- Function: the middle bearing of a drone's elevator, which is 700 mm long and otherwise held only at its ends.
- Datum: the hinge axis, at mid-span.
- Shaft: a carbon tube of 6 mm diameter that turns 25° each way with the elevator.
- Elevator: two halves on that tube, each ending 2.2 mm from mid-span. Their round nose has a radius of 5.7 mm, which the bearing may not exceed.
- Support: a plywood spar, 3 mm thick, whose rear face is 6.7 mm ahead of the axis. It has a slot 3.2 mm wide and 4.2 mm high, centred on the axis's height.
- Load: about 12 N, in any direction across the axis.
- No lubrication; dust and rain.
- One per aircraft, 120 a year.

The load is slight: 12 N on a 6 × 3 mm bearing area is 0.7 MPa. Plain nylon carries that dry, so bearing and bracket become one piece of PA12, sintered lying flat.

The thickness is 3 mm. That fits the spar's slot and leaves 0.7 mm to each half of the elevator. The bore of 6.4 mm gives the tube free play even if the three bearings are slightly out of line.

Round the bore, the lug has a radius of 4.9 mm, which leaves a 1.7 mm wall and stays 0.8 mm inside the elevator's nose.

Ahead of the bore, a block 6.3 mm high rests against the spar and sets the distance to the axis. A tongue 4 mm high passes on into the slot, where it is bonded.

The model, in build123d:

```python
"""Elevator hinge."""

from build123d import *

SLIP = 0.1
PLY = 3
ELEVATOR_R = 5.7
ELEVATOR_TUBE = (6, 4)
HINGE_T = 3
HINGE_TONGUE = 0.7
FLAP_GAP = 1
r = ELEVATOR_R
tube_d = ELEVATOR_TUBE[0]

with BuildPart() as lug:
    with BuildSketch(Plane.YZ):
        Circle(r - 0.8)
        Rectangle(r + FLAP_GAP, 1.1 * r, align=(Align.MAX, Align.CENTER))
        Rectangle(r + FLAP_GAP + PLY - SLIP, HINGE_TONGUE * r, align=(Align.MAX, Align.CENTER))
        Circle(tube_d / 2 + 0.2, mode=Mode.SUBTRACT)
    extrude(amount=HINGE_T / 2, both=True)

result = lug.part
```
